- Stiffens a 3 mm mild steel mower deck just ahead of the foot of a 13 kg engine that shakes it at 53 Hz. It also closes the front end of a belt housing.
- Datum: the deck's underside, on its centreline. The rib stands crosswise under the deck.
- Side skirts: inner faces 566 mm apart, with a 3 mm inside bend radius where they meet the deck.
- Two lengthwise plates, 202 mm apart inside and 38 mm deep, butt against its rear face, as does a 5 mm doubler plate under the deck.
- Free room ahead of that rear face: 16 mm.
- Rotating bolt ends pass 44.5 mm below the datum.
- Wet, acidic clippings; 500 needed a year.

The rib has to add stiffness in little height. I make it a flat of S235, 6 mm thick and 38 mm deep, laser-cut and welded to the deck. Its own second moment is 6 × 38³ / 12 = 27,400 mm⁴, where a 100 mm wide strip of the deck has 225.

The depth matches the lengthwise plates, so the housing ends flush, and it leaves 6.5 mm to the rotating bolts. The length is 565 mm, which gives 0.5 mm at each skirt for fitting. The two upper corners are cut off at 6 × 6 mm to clear the skirts' bends. The lower corners are rounded by 3 mm, and the long edges are broken by 0.3 mm because hands reach the lower one when the deck is cleaned. It is powder-coated together with the deck after welding, so the welds are covered too.

The model, in build123d:

```python
"""Engine rib, drawn lying flat: y points up, with the deck's underside at y = 0, and z runs forward from the rib's rear face. x = 0 is the deck's centreline."""

from collections import Counter
from build123d import *

DECK_W = 572
DECK_T = 3
BEAM_T = 6
BEAM_H = 38
EDGE_BREAK = 0.3  # on the cut edges of blanks that are too long for the tumbler


def outline(points, on=Plane.XY):
    """A face through points (x, y), or (x, y, r) where the corner is rounded."""
    face = Face(Wire.make_polygon([p[:2] for p in points]))
    for x, y, r in (p for p in points if len(p) > 2):
        face = face.fillet_2d(r, [face.vertices().sort_by_distance((x, y, 0))[0]])
    return on * (face if face.normal_at().Z > 0 else -face)


def break_edges(sheet, t, size, shortest=0):
    """Chamfers the long edges of sheet t thick, on both faces. Edges no longer than 5 t or shortest, here the ends and the corners, stay as cut."""
    skins = [face for face in sheet.faces() if 2 * face.area > t * sum(edge.length for edge in face.edges())]
    rims = Counter(edge for face in skins for edge in face.edges() if not edge.is_closed and edge.length > max(5 * t, shortest))
    if size:
        chamfer([edge for edge, faces in rims.items() if faces == 1], size)


edge = EDGE_BREAK

half, corner = DECK_W / 2 - DECK_T - 0.5, 2 * DECK_T
right = [(half, -BEAM_H, 3), (half, -corner), (half - corner, 0)]  # clear of the skirts' bends
with BuildPart() as rib:
    extrude(outline(right + [(-p[0], *p[1:]) for p in right[::-1]]), BEAM_T)
    break_edges(rib, BEAM_T, edge)

result = rib.part
```
